The control board of a pool cleaner sits in a box on the side of its motor housing. Your part closes that box against 2 m of water, or 20 kPa.

Datum: the box's rim and the centre of its opening. The box is 44 mm wide and 74 high outside, with 6 mm corners and 2.5 mm walls. Four bosses for 3.5 mm thread-forming screws stand flush with the rim, 26 mm either side and 19 above and below the centre. A nitrile ring, 1.6 mm wide and 2.5 high, follows the middle of the wall. It seals when closed to 2.0 mm, and then pushes back with 1.6 N per millimetre.

Plugs and looped wires stand up to 14.8 mm out from the rim. There is free room to 24 mm out, but only 1.4 mm beyond the box at its upper end. The motor warms the housing. 20,000 a year.

The seal decides this part. Its ring is about 218 mm long, so closing it takes 218 × 1.6 = 350 N, or 87 N a screw, and the edge mustn't bow between the screws. A flat plate would have to be thick. The wires need depth anyway, so I make the lid a box 19 mm deep, whose walls stiffen the edge.

The flange is 4.5 mm thick and carries a groove 2.0 mm deep, which sets the squeeze when the lid meets the bosses. It stands 1.3 mm beyond the box, within the room at the top. A thin rim enters the box with 0.2 mm of play and places the lid. Four ears, 6 mm thick, take the screws.

Walls and roof are 2.5 mm, which leaves 1.7 mm over the wires. At 20 kPa the roof sees about 2 MPa. Glass-filled polypropylene stays stiff when warm and doesn't mind the water. It is injection moulded, parted at the sealing face.

The part in CadQuery (millimetres):

```python
"""Box lid. A deep cover over the board and its plugs: its walls keep the seal's groove flat within 0.03 between the screws.
The origin lies on the motor's shaft: the box's rim is at y = 44, the centre of its opening at x = 0, z = -3. +Y points out of the box, +Z up."""

import math
import cadquery as cq

DRAFT = 0.6
FAR = 260  # a cut this long passes through everything
BOX_X, BOX_Z, BOX_Y, BOX_WALL, BOX_CORNER = 22, (-40, 34), 44, 2.5, 6
BOX_SCREW_X, BOX_SCREW_Z, BOX_EAR = 26, (-22, 16), 6
BOX_GROOVE = 2
BOX_LID_T = 2.5
BOX_LID_H = 19
MEDIUM = (3.5, 2.8, 3.9)
BOSS_R = 3.6
BOTH = (1, -1)


def lean(depth, angle=DRAFT):
    """How far a face at that angle runs out over the depth."""
    return depth * math.tan(math.radians(angle))


BOX_SCREWS = [(i * BOX_SCREW_X, z) for i in BOTH for z in BOX_SCREW_Z]
BOX_MID = sum(BOX_Z) / 2


def box_section(inset, y0, y1, taper=0.0):
    """A length of the board box from y0 to y1, that far inside its rim at y0."""
    outline = (
        cq.Sketch()
        .rect(BOX_Z[1] - BOX_Z[0] - 2 * inset, 2 * (BOX_X - inset))
        .vertices()
        .fillet(BOX_CORNER - inset)
        .reset()
    )
    return cq.Workplane("ZX", origin=(0, y0, BOX_MID)).placeSketch(outline).extrude(y1 - y0, taper=taper)


flange, top, inner = BOX_Y + BOX_GROOVE + BOX_LID_T, BOX_Y + BOX_LID_H, BOX_WALL + 1.6
ears = (
    cq.Workplane("ZX", origin=(0, BOX_Y, 0))
    .pushPoints([(z, x - math.copysign(2.5, x)) for x, z in BOX_SCREWS])
    .slot2D(2 * BOSS_R + 5, 2 * BOSS_R, 90)
    .extrude(BOX_EAR, taper=1)
)
groove = box_section(0.05, BOX_Y, BOX_Y + BOX_GROOVE).cut(box_section(BOX_WALL - 0.05, 0, FAR))
screw_holes = (
    cq.Workplane("ZX", origin=(0, BOX_Y, 0))
    .pushPoints([(z, x) for x, z in BOX_SCREWS])
    .circle(MEDIUM[2] / 2)
    .extrude(BOX_EAR)
)

lid = (
    box_section(-1.3, BOX_Y, flange, 1)
    .union(box_section(inner - BOX_LID_T, BOX_Y, top, 1))
    .faces(">Y")
    .edges()
    .fillet(BOX_LID_T)
    .union(ears)
    .cut(groove)
)
# Pilot rim
lid = lid.union(box_section(BOX_WALL + 0.2, BOX_Y, BOX_Y - 2.5, 5))
lid = lid.cut(box_section(inner - lean(3, 1), BOX_Y - 3, top - BOX_LID_T, 1))
lid = lid.cut(screw_holes)

result = lid
```
